An arm is wanted that carries one motor of a racing quadcopter and stands on the ground; with four to a frame, 4,000 are made a year. Radii run from the frame's centre and heights from the ground. Two metal ears, 4 mm apart, grip it out to radius 45 mm, with M3 screws at radii 35 and 41 mm and height 16.25 mm. A 2 mm plate at that height has its corner at radius 30.4 mm and serves as a stop. Board corners reach radius 25.5 mm. The motor's mount is centred at radius 107.5 mm: a pad 13.2 mm long where it crosses the arm, with its underside at 19.5 mm, two cheeks 4.1 mm apart, and an M2.5 cross screw at 14.5 mm. The motor, up to 28 mm across, sits from 22.5 mm upward, and its propeller turns above 42.5 mm. Thrust is 14 N upward. Crashes strike the outer end.

Ears 4 mm apart fix the thickness, so strength must come from depth. The arm is routed on its side from 4 mm phenolic laminate, with the fibres along it, and is 11 mm deep.

Shallow recesses of 1 mm lighten both edges. The worst section lies just past the ears, at radius 46.5 mm: 14 x 61 / (4 x 10² / 6) = 12.8 MPa. That is low for thrust; crash strength has to be tested.

- Root: it starts at radius 27 mm, clear of the boards. A notch 2.05 mm high and 3.5 mm deep takes the plate's corner and keeps the arm level.
- Motor: a seat 14.4 mm long and 2 mm deep holds the pad, with round reliefs so that it lies flat.
- Outer end: a foot reaches the ground near radius 119 mm, with a triangular window to save mass. A hook rises to 33 mm, outside the motor and below the propeller, to shield the motor's lower part.

The part in CadQuery (millimetres):

```python
"""Arm, lying on its side: x is the radius from the frame's centre, y the height above the ground."""

import cadquery as cq

WHEELBASE = 215
MOTOR_R = WHEELBASE / 2
M3_SNUG = 3.1  # in the arms' roots
LEAD_IN = 0.3
INSIDE_R, OUTSIDE_R = 1.1, 0.5  # usual corner radii of a routed outline
ARM_T = 4
ARM_ROOT = 27
ARM_LOW, ARM_HIGH = 10.5, 21.5
ARM_STEP = 1  # depth of the shallow recesses along both edges
TOP_RECESS = (45.5, 72.5)
LOW_RECESS = (80.5, 103)
ROOT_HOLES = (35, 41)
ROOT_NOTCH, ROOT_NOTCH_PLAY = 3.5, 0.05  # it takes the centre plate's corner, which stops the arm and keeps it level
RELIEF_R = 0.8  # in the corners of the root notch
SEAT_L = 14.4  # the notch for the motor mount
SEAT_Z = 19.5  # the notch's floor
CROSS_Z = 14.5
CROSS_CLEAR = 2.7
HOOK_HEEL, HOOK_TIP, HOOK_TOP, HOOK_TIP_R = 125.5, (126, 127.6), 33, 0.7
HOOK_NOSE, HOOK_NOSE_R = (132.8, 23), 2
FOOT_HEEL, FOOT_HEEL_R = 110, 2
FOOT, FOOT_R = (117.5, 120.3), 1
WINDOW = [(114.8, 13.5), (119.1, 2.8), (125, 13.5)]
BAR_H = 7.5
BAR_TOP = 20
RING_Z = BAR_TOP - BAR_H / 2  # height of the root screws and the centre plate
PLATE_T = 2


def rounded_polygon(corners):
    """A plate of the arm's thickness from corners (x, y, radius), anticlockwise."""
    plate = cq.Workplane("XY").polyline([corner[:2] for corner in corners]).close().extrude(ARM_T)
    for x, y, radius in corners:
        if radius:
            plate = plate.edges(cq.selectors.NearestToPointSelector((x, y, ARM_T / 2))).fillet(radius)
    return plate


seat = (MOTOR_R - SEAT_L / 2, MOTOR_R + SEAT_L / 2)
notch_end = ARM_ROOT + ROOT_NOTCH
notch_low, notch_high = (RING_Z + side * (PLATE_T + ROOT_NOTCH_PLAY) / 2 for side in (-1, 1))
profile = rounded_polygon([
    (ARM_ROOT, notch_high, LEAD_IN), (notch_end, notch_high, 0), (notch_end, notch_low, 0), (ARM_ROOT, notch_low, LEAD_IN),
    (ARM_ROOT, ARM_LOW, OUTSIDE_R),  # the root's lower edge
    (LOW_RECESS[0], ARM_LOW, OUTSIDE_R), (LOW_RECESS[0] + ARM_STEP, ARM_LOW + ARM_STEP, INSIDE_R),
    (LOW_RECESS[1] - ARM_STEP, ARM_LOW + ARM_STEP, INSIDE_R), (LOW_RECESS[1], ARM_LOW, OUTSIDE_R),
    (FOOT_HEEL, ARM_LOW, FOOT_HEEL_R), (FOOT[0], 0, FOOT_R), (FOOT[1], 0, FOOT_R), (*HOOK_NOSE, HOOK_NOSE_R),
    (HOOK_TIP[1], HOOK_TOP, HOOK_TIP_R), (HOOK_TIP[0], HOOK_TOP, HOOK_TIP_R), (HOOK_HEEL, ARM_HIGH, INSIDE_R),
    (seat[1], ARM_HIGH, LEAD_IN), (seat[1], SEAT_Z, 0), (seat[0], SEAT_Z, 0), (seat[0], ARM_HIGH, LEAD_IN),
    (TOP_RECESS[1], ARM_HIGH, OUTSIDE_R), (TOP_RECESS[1] - ARM_STEP, ARM_HIGH - ARM_STEP, INSIDE_R),
    (TOP_RECESS[0] + ARM_STEP, ARM_HIGH - ARM_STEP, INSIDE_R), (TOP_RECESS[0], ARM_HIGH, OUTSIDE_R),
    (ARM_ROOT, ARM_HIGH, OUTSIDE_R)])
window = rounded_polygon([(*corner, INSIDE_R) for corner in WINDOW])

result = (
    profile.cut(window)
    .faces(">Z").workplane(origin=(0, 0, ARM_T))
    # reliefs let the motor mount sit flat in its seat
    .pushPoints([(seat[0] + INSIDE_R, SEAT_Z), (seat[1] - INSIDE_R, SEAT_Z)])
    .hole(2 * INSIDE_R)
    .pushPoints([(notch_end - RELIEF_R, notch_low), (notch_end - RELIEF_R, notch_high)])
    .hole(2 * RELIEF_R)
    .pushPoints([(x, RING_Z) for x in ROOT_HOLES])
    .hole(M3_SNUG)
    .pushPoints([(MOTOR_R, CROSS_Z)])
    .hole(CROSS_CLEAR)
)
```
